Rain must not get into the pan bearing of a robot's tool head from above. We need a closure for the opening over it, one per robot, 60 a year.

All sizes are from the pan axis, heights from the top face of the turning plate:
- The plate has a 35 mm round opening.
- Four M4 cap screws, heads 7 mm across, already hold the plate down to the turntable. They lie on a 46 mm circle, at 45 degrees to the plate's length, and may hold the closure too.
- The fixed post inside ends 4.5 mm below the top face.

It turns with the plate and carries no load. Service staff take it off to reach the circlip on the post. The robot is hosed down.

The post stays 4.5 mm below the plate, so nothing has to bulge: a flat disc is enough. It is laser-cut from 2 mm 6061 and needs no machining. At 2 mm it stays flat under the screw heads.

The four existing screws hold it through 4.5 mm holes, so it adds no fastenings, and taking them out frees the way to the circlip. It also frees the plate, which reaches out ahead of the turntable with its tool holders and can tip off. Service staff must take the tools off first, and support the plate until the screws are back.

Between the opening's edge and the holes lies a ring 3.2 mm wide. A bead of sealant there keeps water from creeping under the disc to the post. The screw holes lie outside that ring: water that gets past the heads, or creeps in under the disc's rim, can run down them to the joint between plate and turntable, and from there in to the bearing. So the disc is bedded in sealant right out to its rim, all round the holes, and sealant goes under the four heads too. All of it is renewed each time the disc comes off.

The disc is 55 mm across. That puts the rim 1 mm outside the screw heads, so each head rests fully on metal, and leaves 2.2 mm between hole and edge. Black anodising stands the hosing.

The part in build123d (millimetres):

```python
"""Pan cap."""

from math import cos, radians, sin
from build123d import *

def polar(radius, angle):
    return radius * cos(radians(angle)), radius * sin(radians(angle))


def ring(diameter, count, start=0, at=(0, 0)):
    return [(at[0] + x, at[1] + y) for x, y in (polar(diameter / 2, start + 360 * k / count) for k in range(count))]


CLEAR = {3: 3.4, 4: 4.5, 5: 5.5, 6: 6.6, 8: 9}
PAN_CAP_T = 2
TURNTABLE_PCD = 46


def pierce(d, points):
    with Locations(*points):
        Circle(d / 2, mode=Mode.SUBTRACT)


with BuildPart() as cap:
    with BuildSketch():
        Circle(TURNTABLE_PCD / 2 + 4.5)
        pierce(CLEAR[4], ring(TURNTABLE_PCD, 4, 45))
    extrude(amount=PAN_CAP_T)

result = cap.part
```
